- Keeps grease in, and water and road salt out of, a needle cup on a steering joint's trunnion.
- Datum: the trunnion's flat shoulder, 12 mm across. The trunnion above it is 10.02 mm in diameter, with a 0.6 mm root radius.
- The cup's steel rim faces the shoulder, 2.1 mm above it. The rim is flat from 10.6 to 14.4 mm diameter.
- The cup rocks 30 degrees each way about the trunnion at every turn of the shaft. Drag must stay low.
- It is fitted before the cup and has to pass a 16 mm bore.
- Extreme-pressure mineral grease, -40 to 100 °C, no servicing.
- 800,000 a year.

A flat washer squeezed into a 2.1 mm gap would drag, and its force would change sharply with the gap. A thin lip that bends is more forgiving.

- **Grip:** the 9.6 mm bore is stretched 0.42 mm over the trunnion, so the seal stays with it and only the lip rubs.
- **Lip:** it stands 2.5 mm high when free, so the rim bends it back by 0.4 mm. It touches near 14 mm diameter, on the flat of the rim, and tapers towards the edge. The force should be about 7 N, to be tested.
- **Ring:** 1.5 mm high, 0.6 mm short of the rim. Its lower inner edge is cut back 0.6 mm to clear the root radius.
- **Material and process:** NBR resists the grease, but ordinary grades stiffen near -30 °C, and the lip would no longer follow the rim at -40 °C. It must be a low-temperature grade, low in acrylonitrile. Such grades swell more in mineral oil, so swelling in the grease at 100 °C is to be tested. It is compression moulded, with the parting line at the back of the lip, away from the sealing edge and bore.

The part in OpenSCAD (millimetres):

```openscad
// Seal. Drawn free: the bore is stretched on the trunnion, and the cup's rim bends the tapered lip back.

$fn = 96;

ARM_D = 12;
ROOT_R = 0.6;
SEAL_BORE = 9.6;
SEAL_RING = 1.5;
SEAL_H = 2.5;
LIP_R = 6.9;
LIP_W = 0.3;

bore = SEAL_BORE / 2;

module seal() {
    rotate_extrude()
        polygon([
            [bore + ROOT_R, 0],
            [ARM_D / 2, 0],
            [ARM_D / 2, ROOT_R],
            [LIP_R + LIP_W, SEAL_H - LIP_W],
            [LIP_R, SEAL_H],
            [bore + ROOT_R, SEAL_RING],
            [bore, SEAL_RING],
            [bore, ROOT_R],
        ]);
}

seal();
```
